- Diffuses a robot lamp's light and hides the devices in its head.
- Datum: the head's axis; z = 0 on the front of the back plate, which is 120 mm across.
- Back plate: a centring lip, 116 mm across and 2 mm high, with gaps at 30°, 150° and 270°. There, M2.5 screws come through from behind on a 55 mm radius.
- Devices: within a 54 mm radius (50 mm near the three screws) up to z = 56, and a 48 mm radius on one side up to z = 66. The light is a 2 W LED spot, 53 mm off centre at most.
- Largest diameter allowed: 170 mm.
- It hangs at the end of a long arm, so every gram counts; people will touch it.
- 20 a year, removable for access to the devices.

Printed in clear PETG, the shade needs no frosting: the layer lines scatter the light. A thermoformed bell would need a tool and separate lugs.

The neck is 119 mm across and slips over the lip with 0.3 mm of play. Two equal arcs widen it to 150 mm, and a straight skirt ends at z = 102, 36 mm beyond the longest device, so the devices are hidden from the side. The wall leans out by 32° at most, so it prints on its rear rim without supports.

The wall is 1.2 mm, three beads thick. With about 450 cm² of surface that makes some 70 g. Three lugs inside the neck, 7 mm high, take M2.5 inserts for the screws from behind. They fit the gaps in the lip, which also sets the shade's angle.

The model, in build123d:

```python
"""Shade. A short neck, a shoulder of two equal arcs and a straight skirt."""

import math
from build123d import *

INSERT_L = {2: 3, 2.5: 4, 3: 5}  # heat-set inserts; their holes are d + 1 wide and 1 to 2 deeper
SHADE_NECK_R, SHADE_MOUTH_R, SHADE_L, SHADE_WALL = 59.5, 75, 102, 1.2
SHADE_SHOULDER = (12, 66)
SHADE_LUG_R, SHADE_LUG_D, SHADE_LUG_H, SHADE_LUG_ANGLES = 55, 7.6, 7, (30, 150, 270)
UP = (Align.CENTER, Align.CENTER, Align.MIN)


def ring(radius, angles):
    return [(radius * math.cos(math.radians(a)), radius * math.sin(math.radians(a))) for a in angles]


SHADE_LUGS = ring(SHADE_LUG_R, SHADE_LUG_ANGLES)

start, end = SHADE_SHOULDER
middle = Vector((SHADE_NECK_R + SHADE_MOUTH_R) / 2, (start + end) / 2)
slope = 2 * math.atan((SHADE_MOUTH_R - SHADE_NECK_R) / (end - start))
with BuildPart() as shade:
    with BuildSketch(Plane.XZ):
        with BuildLine():
            for wall in (0, SHADE_WALL):
                neck, mouth, turn = SHADE_NECK_R - wall, SHADE_MOUTH_R - wall, middle + Vector(-math.cos(slope), math.sin(slope)) * wall
                Line((neck, 0), (neck, start))
                TangentArc((neck, start), turn, tangent=(0, 1))
                TangentArc((mouth, end), turn, tangent=(0, -1))
                Line((mouth, end), (mouth, SHADE_L))
            Line((SHADE_NECK_R, 0), (SHADE_NECK_R - SHADE_WALL, 0))
            Line((SHADE_MOUTH_R, SHADE_L), (SHADE_MOUTH_R - SHADE_WALL, SHADE_L))
        make_face()
    revolve(axis=Axis.Z)
    with BuildSketch():
        with PolarLocations(SHADE_LUG_R, len(SHADE_LUG_ANGLES), SHADE_LUG_ANGLES[0]):
            Circle(SHADE_LUG_D / 2)
            Rectangle(SHADE_NECK_R - SHADE_LUG_R - SHADE_WALL / 2, SHADE_LUG_D, align=(Align.MIN, Align.CENTER))
    extrude(amount=SHADE_LUG_H)
    with Locations(*SHADE_LUGS):
        Cylinder(1.75, INSERT_L[2.5] + 1.5, align=UP, mode=Mode.SUBTRACT)

result = shade.part
```
